Pulls on a charger's cables must end at the jacket and never reach the terminals or crimps. Three identical bars per unit do this, 60,000 a year: one on the installer's supply cable, 14 to 17 mm across, and one at each end of the 17 mm charging lead. Taking the cable's axis as datum, each bar faces a fixed cradle of 15.5 mm bore that ends 2.5 mm below the axis, with pilot holes for 3.5 mm screws 12.5 mm to each side and, in the box, teeth 1.6 mm wide at 2.2 mm either side of the middle; the tightest place, inside the connector's handle, leaves 20 mm radius round the axis and 16 mm straight above it, and service runs from -25 °C to about 61 °C near live parts.

One shape serves all three places, so one mould makes 60,000 a year. Glass-filled nylon, V0 grade, keeps the bar stiff between its screws and is safe beside mains.

The bar is 34 mm long and 9 mm wide and arches over the cable with a 17 mm bore. Two teeth stand 0.75 mm into that bore. On a 17 mm jacket they bite (17 - 15.5) / 2 = 0.75 mm, so the grip does not rest on friction alone.

The underside starts 2.5 mm above the axis. With the cradle ending 2.5 mm below it, 5 mm is left to close, and in the box the opening can shrink from 15.5 to 10.5 mm. A 14 mm supply cable is therefore gripped well before the faces meet.

The ears are 6 mm thick under the screw heads. The arch tops out 12 mm above the axis and the ears' corners at 19 mm radius, which fits the handle.

CAD program (OpenSCAD, mm):

```openscad
// Cable clamp.

$fn = 96;

DRAFT = 1;
CLEAR = 4;
CLAMP_W = 9;
CLAMP_X = 12.5;
CLAMP_EAR = 8.5;
// over the teeth, as set on the 17 mm cable; the gap lets it close to 10.5
CLAMP_BORE = 15.5;
CLAMP_GAP = 5;
TOOTH_YS = [-2.2, 2.2];
TOOTH_W = 1.6;
CABLE_D = 17;
CORNER_R = 4;
eps = 0.01;

// A rounded block from z0 to z1, narrowing by the draft.
module prism(w, h, r, z0, z1, taper = 0) {
    hull()
        for (x = [-1, 1], y = [-1, 1])
            translate([x * (w / 2 - r), y * (h / 2 - r), z0])
                cylinder(h = z1 - z0, r1 = r, r2 = r - (z1 - z0) * tan(taper));
}

module holes(places, d, z0, z1) {
    for (p = places)
        translate([p[0], p[1], z0 - eps])
            cylinder(h = z1 - z0 + 2 * eps, d = d);
}

module annulus(inner, outer) {
    difference() {
        circle(outer);
        circle(inner);
    }
}

// The arch over the cable with its two ears, seen along the cable.
module profile() {
    difference() {
        union() {
            circle(CABLE_D / 2 + 3.5);
            translate([-2 * CLAMP_X, 0])
                square([4 * CLAMP_X, CLAMP_EAR]);
        }
        circle(d = CABLE_D);
    }
}

CLAMP_SCREWS = [[-CLAMP_X, 0], [CLAMP_X, 0]];

module clamp() {
    difference() {
        intersection() {
            union() {
                rotate([90, 0, 0])
                    linear_extrude(2 * CLAMP_W, center = true)
                        profile();
                for (y = TOOTH_YS)
                    translate([0, y, 0])
                        rotate([90, 0, 0])
                            linear_extrude(TOOTH_W, center = true)
                                annulus(CLAMP_BORE / 2, CABLE_D / 2 + 1);
            }
            prism(2 * CLAMP_X + CLAMP_W, CLAMP_W, CORNER_R, CLAMP_GAP / 2, CABLE_D, DRAFT);
        }
        holes(CLAMP_SCREWS, CLEAR, 0, CLAMP_EAR);
    }
}

clamp();
```
